This is the magnet body of a 24 V spring-applied brake in a servo motor. Take its pole face as datum. An armature 52 mm across with a 13.5 mm bore stands 0.2 mm in front, 0.3 mm when worn, and must be drawn in against 140 N. A potted coil, 26.2 to 38.8 mm in diameter and 13.5 mm long, sits inside, with two 1 mm leads leaving outward at 0°. On a 22.7 mm radius lie six springs, 4 mm across and 9.2 mm long when the brake is closed (30°, then every 60°), three M3 screws from the front (60°, 180°, 300°) and three M3 from behind (0°, 120°, 240°). The motor's shield is 17.5 mm behind the datum; its 26 mm bore centres the body, and a bearing starts 2 mm inside it. A 12.3 mm shaft turns through the middle. Annual quantity: 4,000.

The body is the coil's iron path as well as the brake's frame. Free-cutting 11SMnPb30 is soft enough magnetically and turns easily; groove, pockets and threads are milled, and zinc keeps off rust.

The coil groove runs from 26 to 39 mm and is 14 mm deep, so 3.5 mm of back remains. Drawing 140 N through pole faces of about 390 and 760 mm² takes some 0.30 mWb. The back's section at the inner pole is 2π × 13 × 3.5 = 286 mm², which carries that at 1.1 T, below saturation.

The outer wall is 6.5 mm thick, because it holds springs and screws. The spring pockets are 4.2 mm wide and 9 mm deep, which gives the 9.2 mm fitted length at the new gap. A 25.9 mm pilot, 1.5 mm high, centres the body and stays 0.5 mm off the bearing. A 3 mm notch lets the leads out.

The model, in OpenSCAD:

```openscad
// Brake body.

$fn = 96;
eps = 0.01;

M3 = 3;
M3_CORE = 2.5;
REAR_BEARING = [10, 26, 8, 15.1];  // 6000 C3
BRAKE_D = 52;
BRAKE_BORE = 13.5;
BRAKE_L = 17.5;
BRAKE_PILOT_BORE = 20;
BRAKE_PILOT_H = 1.5;
BRAKE_GROOVE = [13, 19.5];
BRAKE_GROOVE_DEEP = 14;
BRAKE_SCREW_R = 22.7;
BRAKE_TAP_DEEP = 6;
BRAKE_DRILL_DEEP = 7.5;
BRAKE_NOTCH = 3;
SPRINGS = 6;
SPRING_POCKET_D = 4.2;
SPRING_POCKET_DEEP = 9;

BRAKE_PILOT_D = REAR_BEARING[1] - 0.1;
end = BRAKE_L + BRAKE_PILOT_H;

module circle_of(radius, count, start = 0) {
    for (k = [0 : count - 1])
        rotate(start + 360 * k / count)
            translate([radius, 0, 0])
                children();
}

// A closed outline of [diameter, z] corners, revolved about z.
module revolved(points) {
    rotate_extrude()
        polygon([for (p = points) [p[0] / 2, p[1]]]);
}

module ring(bore, outside, length) {
    linear_extrude(length)
        difference() {
            circle(d = outside);
            circle(d = bore);
        }
}

// A blind thread that runs down from z = 0, with its core hole and the drill's point.
module tapped_hole(d, core, tapped, drilled) {
    revolved([
        [0, eps], [d, eps], [d, -tapped], [core, -tapped],
        [core, -drilled], [0, -drilled - core / 2 / tan(70)]
    ]);
}

difference() {
    revolved([
        [BRAKE_BORE, 0], [BRAKE_D - 0.6, 0], [BRAKE_D, 0.3],
        [BRAKE_D, BRAKE_L - 0.3], [BRAKE_D - 0.6, BRAKE_L], [BRAKE_PILOT_D, BRAKE_L],
        [BRAKE_PILOT_D, end - 0.3], [BRAKE_PILOT_D - 0.6, end],
        [BRAKE_PILOT_BORE, end], [BRAKE_PILOT_BORE, BRAKE_L], [BRAKE_BORE, BRAKE_L]
    ]);

    translate([0, 0, -eps])
        ring(2 * BRAKE_GROOVE[0], 2 * BRAKE_GROOVE[1], BRAKE_GROOVE_DEEP + eps);

    // the coil's leads leave here
    translate([BRAKE_SCREW_R - 5, -BRAKE_NOTCH / 2, -eps])
        cube([10, BRAKE_NOTCH, BRAKE_NOTCH + eps]);

    circle_of(BRAKE_SCREW_R, SPRINGS, 30)
        translate([0, 0, -eps])
            cylinder(d = SPRING_POCKET_D, h = SPRING_POCKET_DEEP + eps);

    circle_of(BRAKE_SCREW_R, 3, 60)
        rotate([180, 0, 0])
            tapped_hole(M3, M3_CORE, BRAKE_TAP_DEEP, BRAKE_DRILL_DEEP);

    circle_of(BRAKE_SCREW_R, 3)
        translate([0, 0, BRAKE_L])
            tapped_hole(M3, M3_CORE, BRAKE_TAP_DEEP, BRAKE_DRILL_DEEP);
}
```
